A low-voltage loop through a connector tells a charger that the plug is home. Two of these contacts, 4 mm apart, carry it to a circuit board. The loop must open at least 2 mm of travel before the power contacts, whose tips are at z = 13.

In mm, with z = 0 at the housing's mounting face, positive towards the plug, and the blade's mid-plane at y = −4.3:
- The socket, level with the power sockets, takes a 1.2 × 0.6 blade.
- The housing slot is entered from the rear. Its four steps are 1.3, 1.6, 1.9 and 2.2 wide, 0.6 thick and 1.3 long each, from z = 3 to −2.2. Over the middle 1.2 of their width they are 0.8 thick, so that the blade's contact faces pass untouched. It then widens to 2.75 × 1.05 at the end face, z = −6.
- The board terminal takes a 1.5 × 0.6 tail with its mid-plane at z = −15.375 and its tip at y = −16.5.
- Mating pushes rearward with 30 N.
- Signal current only. 400,000 a year.

With only a signal to carry, strength matters more than conductivity: a 1.2 mm blade is easily bent by a crooked plug. Phosphor bronze, 0.6 mm thick, yields later than copper. The strip is silver plated, then cut, bent and coined in a progressive die. The bend has a 1.8 mm inner radius, three thicknesses, for the harder metal.

The tip ends at z 10.5, so the loop opens 2.5 mm before power.

Four pairs of barbs grow with the slot's steps, from 1.6 to 2.5 mm wide, and bite 0.15 mm a side. The push gives 30 / (8 × 0.15 × 0.6) = 42 MPa on the plastic, to be proved by a push-out test. Shoulders 3 mm wide stop on the end face at z −6 and leave 1 mm between the two neighbours. Bevelled tips lead into the socket and the terminal.

The part in CadQuery (millimetres):

```python
"""Interlock tab. z = 0 is the housing's mounting face; y = 0 is the blade's mid-plane, which the brief has at y = -4.3."""

import cadquery as cq

FLOOR_Z = 3
LOCK_Y = -4.3
LOCK_SUPPORT = 6
TAIL_TIP = -16.5
LOCK_TAIL = 15.375
LOCK_T, LOCK_SHOULDER, LOCK_HALF_TAIL = 0.6, 1.5, 0.75
LOCK_BLADE = [(0.35, 10.5), (0.6, 9.7)]  # standard 1.2 x 0.6 tab, which mates last
LOCK_BEND = 1.8
BARBS, BARB_PITCH, BARB_H, BARB_RAMP, BARB_LAND, SHOULDER_L = 4, 1.3, 0.25, 0.5, 0.2, 1.2
BITE, BLADE_PLAY = 0.15, 0.05  # each barb is BITE wider than the one before, and cuts so deep into its own step of the slot
LEAD, LEAD_L, TAIL_TAPER = 0.18, 0.7, 0.3  # coined bevels of both tips


def both_sides(edge):
    """The outline that has this right-hand edge and its mirror image."""
    return [*edge, *[(-x, y) for x, y in reversed(edge)]]


def bent_strip(top, thickness, radius, drop, reach):
    """The section of a strip bent at this inner radius, with both tips bevelled."""
    t = thickness / 2
    bend_y, bend_z = -t - radius, -drop + t + radius
    return (
        cq.Workplane("YZ")
        .moveTo(LEAD - t, top)
        .lineTo(t - LEAD, top)
        .lineTo(t, top - LEAD_L)
        .lineTo(t, bend_z)
        .tangentArcPoint((bend_y, -drop - t), relative=False)
        .lineTo(-reach + LEAD_L, -drop - t)
        .lineTo(-reach, -drop - t + LEAD)
        .lineTo(-reach, -drop + t - LEAD)
        .lineTo(-reach + LEAD_L, -drop + t)
        .lineTo(bend_y, -drop + t)
        .tangentArcPoint((-t, bend_z), relative=False)
        .lineTo(-t, top - LEAD_L)
        .close()
    )


def slot_steps(blade):
    """Half width and upper z of the slot's steps, one for each barb."""
    return [(blade[-1][0] + BLADE_PLAY + i * BITE, FLOOR_Z - i * BARB_PITCH) for i in range(BARBS)]


def tab_edge(blade, shoulder, tail, support):
    """One edge of a tab, from the blade's tip over the square-backed barbs and the shoulder to the tail's width."""
    edge = list(blade)
    for half, z in slot_steps(blade):
        crest, back = half + BITE, z - BARB_RAMP - BARB_LAND
        edge += [(edge[-1][0], z), (crest, z - BARB_RAMP), (crest, back), (crest - BARB_H, back)]
    end = -support - SHOULDER_L
    return edge + [(edge[-1][0], -support), (shoulder, -support), (shoulder, end), (tail, end)]


LOCK_TAB = dict(edge=tab_edge(LOCK_BLADE, LOCK_SHOULDER, LOCK_HALF_TAIL, LOCK_SUPPORT),
                thickness=LOCK_T, radius=LOCK_BEND, drop=LOCK_TAIL, reach=LOCK_Y - TAIL_TIP)


def tab(edge, thickness, radius, drop, reach):
    half = edge[-1][0]
    # blade, barbs and shoulders, with the tail's width carried on below the bend
    outline = (
        cq.Workplane("XZ")
        .polyline(both_sides([*edge, (half, -drop - thickness)]))
        .close()
        .extrude(2 * reach, both=True)
    )
    # bent tail
    width = max(x for x, _ in edge)
    strip = bent_strip(edge[0][1], thickness, radius, drop, reach).extrude(2 * width, both=True)
    # tapered sides of the tail's tip
    taper = (
        cq.Workplane("XY")
        .polyline([(half, -reach + LEAD_L), (half - TAIL_TAPER, -reach), (half, -reach)])
        .close()
        .extrude(-2 * drop)
    )
    return strip.intersect(outline).cut(taper).cut(taper.mirror("YZ"))


result = tab(**LOCK_TAB)
```
